An air cylinder damps the swing of a prosthetic knee. Its piston rod must be hung on a pivot axle at the top, and this part makes that connection. Distances count from the axle's axis.
- Axle: 10 mm, with a dry wrapped bush, 12 mm outside and 8 mm long.
- It works between two cheeks that stand 8.6 mm apart.
- Nothing may reach further than 10 mm from the axis above, ahead or behind.
- Piston rod: 6 mm, with an M5 end 8.5 mm long, coming from below.
- Where the knee's bend brings the cylinder closest, its top comes to 22 mm below the axis.
- Force: up to 1.6 kN, push and pull, at each stride.
- It should be light, since the wearer swings it at every step. 600 a year are needed.

Push and pull of 1.6 kN on a small, light piece call for a strong alloy, so it is milled from 7075-T6. It is anodised except in the bored seat, which must stay to size for the pressed bush.

The eye is 17 mm across round a 12 mm bore, which leaves 2.5 mm of wall. Two such walls, 8 mm wide, carry the pull with 1,600 / 40 = 40 MPa. The thickness of 8 mm matches the bush and leaves 0.3 mm to each cheek.

A 10 mm wide stem runs down to 16 mm below the axis, 6 mm clear of the cylinder at its closest. Its M5 thread is 10 mm long and takes the whole 8.5 mm of the rod's end. Where stem and eye meet, 3.5 mm fillets ease the change of section.

CAD program (CadQuery, mm):

```python
"""Rod eye."""

import cadquery as cq

BUSH_D = 12
ROD_THREAD = 5
EYE_R, EYE_T, EYE_W, EYE_L, EYE_FILLET = 8.5, 8, 10, 16, 3.5

eye = (
    cq.Workplane("XZ")
    .circle(EYE_R)
    .extrude(EYE_T / 2, both=True)
    .union(
        cq.Workplane("XZ")
        .center(0, -EYE_L / 2)
        .rect(EYE_W, EYE_L)
        .extrude(EYE_T / 2, both=True)
    )
    .edges(cq.selectors.BoxSelector((-EYE_R, -1, -EYE_L + 1), (EYE_R, 1, -1)))
    .fillet(EYE_FILLET)
    .cut(cq.Workplane("XZ").circle(BUSH_D / 2).extrude(EYE_T / 2, both=True))
    .cut(cq.Workplane("XY").circle(ROD_THREAD / 2).extrude(-EYE_L))
)

result = eye
```
